The display of an energy meter must stay readable while its keys are sealed off. This part covers both and swings up for access. Sizes in mm: y up from the middle of the front, z forward from the meter's back.

- Nose of the meter: 50 wide, 45 high, face at z 65. Beside it, shoulders 53 wide lie at z 61.6. From y 18.8 to their upper end they are sunk to z 60.95, as room for round ears on the pivots and as a stop for the cover at 100 degrees.
- On the face, a bezel 49 wide, from y -13 to 20, rises to z 67.5 with its overlay. Its sides carry the open pips.
- Keys stand to z 68.
- Two pivots on the nose's sides: 1.8 across, 0.9 long, bevelled in front, at y 20.4, z 63.4.
- Pips that reach 0.5 out past the same sides: one pair at y -18, z 63.6 to hold it shut, one at y 18.7, z 66 to hold it open at 100 degrees.
- A sealing lug, 2.6 × 3.4, stands at x 21.5, y -18 up to z 73, with a 1.4 cross hole centred at z 71.3.
- It must pass a panel window 46 high, go on by hand and open with a fingernail. 50,000 a year.

Polycarbonate is clear and tough enough to snap over the pivots, and a polished mould gives the view. The cover is 53 × 45 mm with 1.3 mm walls. Its front is at z 70, which leaves 0.7 mm over the keys and puts the lug's hole just clear above it for the wire.

Each cheek must spring about 0.7 mm over its pivot. Slots about 1 mm wide at the four corners part the cheeks from the end walls, so they can bend. The pivot holes are 2 mm, for 0.2 mm of play. Matching holes near the lower end drop over the shut pips.

The open pips run free in curved slots round the pivot, then snap over the cheek's rim and hold the cover up. The ears are round about the pivot and the upper wall is cut short, so both clear the nose in the swing. The lower wall lands on the face and has a 12 mm notch for the fingernail.

CAD program (OpenSCAD, mm):

```openscad
// Clear cover.

$fn = 96;

DRAFT = 0.6;
SHUT_OFF = 3;
PLAY = 0.2;  // between mouldings that move
FIT = 0.1;  // between mouldings that stay
WALL = 1.6;
EDGE_R = 0.7;
REBATE = 61.6;
FACE = 65;
NOSE_H = 45;
SEAL_AT = [21.5, -18];
SEAL_W = 2.6;
SEAL_H = 3.4;
COVER_W = 53;
COVER_TOP = 70;
COVER_WALL = 1.3;
COVER_BROW = 66.4;
PIVOT_Y = 20.4;
PIVOT_Z = 63.4;
PIVOT_D = 1.8;
EAR_R = 2.1;
SHUT_DETENT = [-18, 63.6];
PIP_R = 3.1;  // from the pivot
PIP_ANGLE = 123;
PIP_SLOT = 1.3;
RIB = 1.2;

eps = 0.01;
rim = REBATE + PLAY;

// A rectangle at z0, extruded up to z1 and narrowing by the draft.
module pad(w, h, z0, z1, at = [0, 0], taper = DRAFT) {
    inset = 2 * (z1 - z0) * tan(taper);
    translate([at[0], at[1], z0])
        linear_extrude(z1 - z0, scale = [(w - inset) / w, (h - inset) / h])
            square([w, h], center = true);
}

// A profile in y and z, extruded to both sides of the middle.
module prism(length) {
    rotate([90, 0, 90])
        linear_extrude(length, center = true)
            children();
}

module rod(r, length, at) {
    translate([0, at[0], at[1]])
        rotate([0, 90, 0])
            cylinder(r = r, h = length, center = true);
}

// Drafted sides on the rim, with rounded top edges.
module shell_profile(w) {
    below = 2 * EDGE_R;
    foot = w / 2 + below * tan(DRAFT);
    head = w / 2 - (COVER_TOP - rim) * tan(DRAFT);
    intersection() {
        offset(r = EDGE_R) offset(delta = -EDGE_R)
            polygon([[-foot, rim - below], [foot, rim - below],
                     [head, COVER_TOP], [-head, COVER_TOP]]);
        translate([-w, rim]) square([2 * w, COVER_TOP - rim + 1]);
    }
}

module shell() {
    intersection() {
        rotate([90, 0, 0])
            linear_extrude(NOSE_H + 2, center = true)
                shell_profile(COVER_W);
        prism(COVER_W + 2) shell_profile(NOSE_H);
    }
}

module cover_room() {
    low = COVER_WALL - NOSE_H / 2;
    high = NOSE_H / 2 - COVER_WALL;
    ceiling = COVER_TOP - COVER_WALL;
    // The lower wall lands on the face; the upper one is short, and clears the nose as it swings.
    intersection() {
        prism(COVER_W)
            polygon([[-NOSE_H, REBATE - 1], [NOSE_H, REBATE - 1], [NOSE_H, COVER_BROW],
                     [high, COVER_BROW], [high - FIT, ceiling],
                     [low + FIT, ceiling], [low, FACE], [-NOSE_H, FACE]]);
        pad(COVER_W - 2 * COVER_WALL, 3 * NOSE_H, REBATE - 1, ceiling);
    }
    // frees the cheeks to spring
    for (i = [-1, 1], j = [-1, 1])
        pad(WALL, 4 * WALL, REBATE - 1, ceiling,
            [i * ((COVER_W - WALL) / 2 - COVER_WALL), j * NOSE_H / 2], SHUT_OFF);
    // notch for a fingernail
    pad(12, 4 * WALL, FACE - 1, FACE + RIB, [0, -NOSE_H / 2], SHUT_OFF);
}

// Points along an arc; the last one is left to whatever follows.
function arc(c, r, from, to, n = 24) =
    [for (i = [0 : n - 1]) let (a = from + (to - from) * i / n) c + r * [cos(a), sin(a)]];

module pip_slot() {
    pivot = [PIVOT_Y, PIVOT_Z];
    r = PIP_SLOT / 2;
    polygon(concat(
        arc(pivot, PIP_R + r, PIP_ANGLE, 180),
        arc(pivot - [PIP_R, 0], r, 180, 360),
        arc(pivot, PIP_R - r, 180, PIP_ANGLE),
        arc(pivot + PIP_R * [cos(PIP_ANGLE), sin(PIP_ANGLE)], r, PIP_ANGLE + 180, PIP_ANGLE + 360)
    ));
}

module cover() {
    difference() {
        union() {
            difference() {
                shell();
                translate([-COVER_W / 2 - 1, PIVOT_Y, rim - 1])
                    cube([COVER_W + 2, 2 * EAR_R, PIVOT_Z - rim + 1]);
            }
            // round ears
            rod(EAR_R - FIT, COVER_W - FIT, [PIVOT_Y, PIVOT_Z]);
        }
        cover_room();
        for (at = [[PIVOT_Y, PIVOT_Z], SHUT_DETENT])
            rod(PIVOT_D / 2 + FIT, COVER_W + 2 * eps, at);
        // each pip runs free in a slot, then snaps over the cheek's rim and holds the cover open
        prism(COVER_W + 2 * eps) pip_slot();
        pad(SEAL_W + 4 * PLAY, SEAL_H + 2, FACE, COVER_TOP + eps, [SEAL_AT[0], SEAL_AT[1] - 0.3]);
    }
}

cover();
```
